This plate is the foot of a welded pedestal under a large robot arm, and ties it to a concrete floor.

- The pedestal's wall is a square tube, 1,010 mm outside and 8 mm thick, welded on top and centred on the plate.
- Eight M20 anchors stand at the corners and mid-sides of a 1,100 mm square, on the same centre.
- Floor space: 1,300 mm square.
- Pedestal and robot weigh about 2,150 kg. In a crash of the arm, one anchor may be pulled with an estimated 25 kN.
- The hall is hosed down. The pedestal's top is machined level after welding, and the pedestal is then painted.
- 300 a year.

The anchors lie outside the wall, by 45 mm at mid-side and 72 mm at the corners, so the plate works as a short cantilever there. Counting a width of twice that lever, a 25 mm plate sees 3 × 25 kN / (25 mm)² = 120 MPa in both places, about half of S235's yield.

S235 welds without preheating trouble and takes paint. A laser cuts outline and holes in one go, and nothing needs machining, because the pedestal's top is faced after welding.

The plate is 1,180 mm square, which leaves 40 mm from each anchor's centre to the edge, with 20 mm corner radii. The anchor holes are 24 mm, so 4 mm of play absorbs errors in the drilled floor. A 500 mm hole in the middle, where no load passes, saves 39 kg.

The model, in build123d:

```python
"""Floor plate."""

import math
from functools import cache
from build123d import *

HERE = Location()
CUT = Mode.SUBTRACT


def corners_of(width, height):
    return [(i * width / 2, j * height / 2) for i, j in ((-1, -1), (1, -1), (1, 1), (-1, 1))]


PEDESTAL_PLATE = 25
PEDESTAL_HOLE = 500
FLOOR_PLATE, ANCHOR_HOLE, ANCHORS = 1180, 24, [(x, y) for x in (-550, 0, 550) for y in (-550, 0, 550) if x or y]


def outline(points):
    """A sketch from corners (x, y); a third number rounds that corner."""
    edges, ends = [], []
    for before, (x, y, *r), after in zip(points[-1:] + points[:-1], points, points[1:] + points[:1]):
        corner = Vector(x, y)
        if r and r[0]:
            u, v = ((Vector(*p[:2]) - corner).normalized() for p in (before, after))
            half = math.acos(u.dot(v)) / 2
            ends.append([corner + way * (r[0] / math.tan(half)) for way in (u, v)])
            edges.append(Edge.make_three_point_arc(ends[-1][0], corner + (u + v).normalized() * (r[0] / math.sin(half) - r[0]), ends[-1][1]))
        else:
            ends.append([corner, corner])
    edges += [Edge.make_line(a[1], b[0]) for a, b in zip(ends, ends[1:] + ends[:1]) if (a[1] - b[0]).length > 1e-6]
    return Face(Wire(edges))


def slab(points, z0, z1, at=HERE, mode=Mode.ADD, draft=0):
    """Extrudes an outline from z0 to z1."""
    sketch = points if isinstance(points, Face) else outline(points)
    sketch = at * Pos(0, 0, z0) * (sketch if sketch.normal_at().Z * (z1 - z0) > 0 else -sketch)
    return extrude(sketch, abs(z1 - z0), taper=draft, mode=mode)


def disc(d, z0, z1, at=HERE, mode=Mode.ADD, spots=((0, 0),)):
    with Locations(*[at * Pos(x, y, (z0 + z1) / 2) for x, y in spots]):
        return Cylinder(d / 2, abs(z1 - z0), mode=mode)


@cache
def make_floor_plate():
    with BuildPart() as plate:
        slab([(x, y, 20) for x, y in corners_of(FLOOR_PLATE, FLOOR_PLATE)], 0, PEDESTAL_PLATE)
        disc(PEDESTAL_HOLE, 0, PEDESTAL_PLATE, mode=CUT)
        disc(ANCHOR_HOLE, 0, PEDESTAL_PLATE, mode=CUT, spots=ANCHORS)
    return plate.part


result = make_floor_plate()
```
